- A robot arm's round base drum needs a flat place for two cable sockets. This part gives it.
- Datum: the drum's axis, x outward through the middle of the part, y sideways, z from the sockets' centre line.
- Drum: Ø135 outside, Ø118 inside, with two Ø22 ports along x at y ±22. It has M2.5 threads at y ±41.4, z ±12.5, starting at x 50.5.
- Sockets at y ±22: tail Ø21, square flange 32 × 2.5 on a gasket 33 × 1.2, four M2.5 × 8 screws on a 25 mm square.
- The mated plugs and their boots stand 92 mm out from the sockets' mounting face.
- Load: plugging by hand, and a 50 N tug on the end of a boot.
- Indoors, dry; 200 a year.

Flat sockets on a round drum ask for a saddle. I mill it from aluminium: a block 90 × 35 mm with the drum's Ø135 cut into its back and a flat face at x 73.

That face leaves 5.5 mm at the thinnest point and 6.2 mm at the inner socket screws. The screws reach 4.3 mm past gasket and flange, so the inner threads go through and the outer ones, where the block is thick, are blind.

The width comes from the fixing screws. At y ±41.4 their sunk heads just clear the gaskets, which end at 38.5. The height leaves 1 mm above and below the gaskets. Each thin horn of the saddle ends in a small flat land at x 51 instead of a sharp edge.

A 50 N tug at the boot makes about 4.9 N m. Over the 30 mm from the lower edge to the upper screws that is some 80 N on each of two M2.5 screws, which is light.

The model, in FreeCAD:

```python
"""Connector block. The origin lies on the drum's axis, 59.5 below the sockets' centre line."""

import FreeCAD as App
import Part
from FreeCAD import Vector

PITCH = {2: 0.4, 2.5: 0.45, 3: 0.5, 4: 0.7, 6: 1.0}  # ISO coarse
CLEARANCE = {2: 2.4, 2.5: 2.9, 3: 3.4, 4: 4.5, 6: 6.6}
COUNTERBORE = {2.5: 4.9, 3: 6.2, 4: 7.6}
SINK = {2.5: 2.7, 3: 3.3, 4: 4.3}
DRUM_D = 135
DRUM_TOP = 124
BLOCK_X, BLOCK_W, BLOCK_H, BLOCK_R, BLOCK_SCREW_Y, BLOCK_SCREW_Z = 73, 90, 35, 2, 41.4, 12.5
SOCKET_Y = 22
SOCKET_Z = 59.5
SOCKET_HOLES = 25
SOCKET_T = 2.5
BLOCK_BACK = 51
PORT_D = 22
GASKET_T = 1.2
UP = Vector(0, 0, 1)
FRONT = Vector(1, 0, 0)
SIDES = (-1, 1)


def square_of(place, pitch):
    return [place + Vector(0, u * pitch / 2, v * pitch / 2) for u in SIDES for v in SIDES]


def drill(shape, places, d, depth, way=FRONT):
    """Holes that start at the places and run against the given way."""
    return shape.cut([Part.makeCylinder(d / 2, depth, place, -way) for place in places])


def tap(shape, places, d, depth):
    """A blind thread; its core hole goes two pitches further."""
    shape = drill(shape, places, d, depth)
    return drill(shape, places, d - PITCH[d], depth + 2 * PITCH[d])


def sunk(shape, places, d, length):
    """Clearance holes and counterbores for socket cap screws, with the heads seated at the places."""
    shape = drill(shape, places, CLEARANCE[d], length + d)
    return drill(shape, [place + FRONT * (3 * d) for place in places], COUNTERBORE[d], 3 * d)


SOCKETS = [Vector(BLOCK_X, side * SOCKET_Y, SOCKET_Z) for side in SIDES]
BLOCK_SCREWS = [Vector(BLOCK_X - SINK[2.5], u * BLOCK_SCREW_Y, SOCKET_Z + v * BLOCK_SCREW_Z) for u in SIDES for v in SIDES]
SOCKET_SCREWS = [p for s in SOCKETS for p in square_of(s + FRONT * (GASKET_T + SOCKET_T), SOCKET_HOLES)]

block = Part.makeBox(BLOCK_X - BLOCK_BACK, BLOCK_W, BLOCK_H, Vector(BLOCK_BACK, -BLOCK_W / 2, SOCKET_Z - BLOCK_H / 2))
block = block.makeFillet(BLOCK_R, [e for e in block.Edges if e.BoundBox.XLength > 1])
block = drill(block, [Vector(0, 0, DRUM_TOP)], DRUM_D, DRUM_TOP, UP)  # saddles the drum, with a land on each horn
block = drill(block, SOCKETS, PORT_D, BLOCK_X / 2)
block = sunk(block, BLOCK_SCREWS, 2.5, 25)
places = sorted(SOCKET_SCREWS, key=lambda place: abs(place.y))
block = drill(block, places[:4], 2.5, BLOCK_X / 2)  # through, where the block is thin
block = tap(block, places[4:], 2.5, 8 + 1)

result = block.removeSplitter()
Part.show(result)
```
